- Moves a nut that bends a robot finger, and must hold the finger still without power.
- Datum: the thrust bearing's upper face; plus is towards the nut.
- Nut: bronze, 6 mm long, tapped to suit. Its centre travels from +7.3 to +16.8 mm, at about 12 mm/s when the screw turns at 1,215 rpm.
- A moving crank limits the length to +19 mm.
- Upper bush: 3.19 mm bore from +1.0 to +3.1 mm, with a flange at +1.0 for pull. The screw is fitted through it from below.
- Thrust bearing: 3 mm bore, 3.5 mm high, on springs that give 0.24 mm more at 355 N. It must carry no more than that.
- Below it, a bronze stop face at −3.9 mm, with a 2 mm bore down to −10.3 mm.
- Gear hub: −10.8 to −15.0 mm, to lift off for service; torque 65 N·mm.
- Thrust: 185 N working, 900 N in a knock, both ways.
- 1,200 a year.

Speed fixes the pitch: 12 mm/s at 1,215 rpm is 0.6 mm a turn. An M3 thread passes the bush, and at that pitch its lead angle is 4.2°, low enough to lock by friction.

I turn it from 42CrMo4 and grind the journals. The thread runs to +18.7 mm, so at the far end of travel 1.1 mm of the nut is off it. Its run-out groove, 2.2 mm across, is the weakest section: 900 N gives 237 MPa.

A collar 5.6 mm across and 1 mm thick fills the space between bearing and bush flange, so it takes thrust both ways. Below it a 2.97 mm journal guides the bearing and ends in a shoulder 0.24 mm above the stop. In a knock the springs give that much, the shoulder lands, and the stop takes the other 545 N: about 144 MPa on its bronze.

The tail is 1.97 mm across, with a flat 4.2 mm long on which the gear slides. The torque makes 43 MPa in its round part.

CAD program (CadQuery, mm):

```python
"""Lead screw, along Z with plus towards the nut. The brief's datum, the thrust bearing's upper face, is at z = -28.8 (COLLAR_Z)."""

import cadquery as cq

RUN = 0.03
END_PLAY = 0.1
BLOCK_END = -37
HOUSING_TOP = -25.7
SCREW_D = 3
SCREW_TOP = -10.1
SCREW_COLLAR_D, SCREW_COLLAR, SCREW_ROOT, SCREW_RELIEF, NECK_D = 5.6, 1, 2.2, 0.9, 3.19  # the upper journal's bush is reamed 3.2, and lets the thread through when pressed in
TAIL_D, TAIL_END, SCREW_FLAT = 2, -43.3, 0.75  # the screw's lower journal, with the gear's flat
THRUST_H = 3.5
ROOF_T = 1.5
SCREW_FLANGE_T = 0.6
DISC_T = 0.4
DISC_CONE = 0.2
DISC_PRELOAD = 0.01
DISC_STROKE = 0.25
ADJUSTER_BOSS = 1.6
ADJUSTER_RANGE = 0.3
PLATE_T = 2.5
GEAR_ROOM = 4.3


def turned(*profile):
    """A solid of revolution about Z from (diameter, z) corners."""
    return (
        cq.Workplane("XZ")
        .polyline([(d / 2, z) for d, z in profile])
        .close()
        .revolve(360, (0, 0, 0), (0, 1, 0))
    )


SEAT_Z = HOUSING_TOP - ROOF_T
COLLAR_Z = SEAT_Z - SCREW_FLANGE_T - SCREW_COLLAR
DISC_RISE = DISC_CONE - DISC_PRELOAD / 2
ADJUSTER_TOP = COLLAR_Z - THRUST_H - 2 * (2 * DISC_T + DISC_RISE)
STOP_Z = ADJUSTER_TOP + ADJUSTER_BOSS
TAIL_Z = STOP_Z + DISC_STROKE - DISC_PRELOAD
PLATE_END = BLOCK_END - PLATE_T
GEAR_END = PLATE_END - GEAR_ROOM
THREAD_Z, NECK_JOURNAL, JOURNAL_D, TAIL_JOURNAL = HOUSING_TOP + SCREW_RELIEF, NECK_D - RUN, SCREW_D - RUN, TAIL_D - RUN
LEAD_SCREW = [(SCREW_ROOT, SCREW_TOP), (SCREW_D, SCREW_TOP - 0.4), (SCREW_D, THREAD_Z), (SCREW_ROOT, THREAD_Z), (SCREW_ROOT, HOUSING_TOP), (NECK_JOURNAL, HOUSING_TOP), (NECK_JOURNAL, COLLAR_Z + SCREW_COLLAR),
              (SCREW_COLLAR_D, COLLAR_Z + SCREW_COLLAR), (SCREW_COLLAR_D, COLLAR_Z), (JOURNAL_D, COLLAR_Z), (JOURNAL_D, TAIL_Z), (TAIL_JOURNAL, TAIL_Z),
              (TAIL_JOURNAL, TAIL_END + 0.2), (TAIL_JOURNAL - 0.4, TAIL_END)]
ADJUSTER_END = PLATE_END + ADJUSTER_RANGE + END_PLAY

flat = cq.Workplane("XY", origin=(SCREW_FLAT, 0, GEAR_END)).box(
    SCREW_D - SCREW_FLAT, 2 * SCREW_D, ADJUSTER_END - GEAR_END, centered=(False, True, False)
)

result = turned((0, SCREW_TOP), *LEAD_SCREW, (0, TAIL_END)).cut(flat)
```
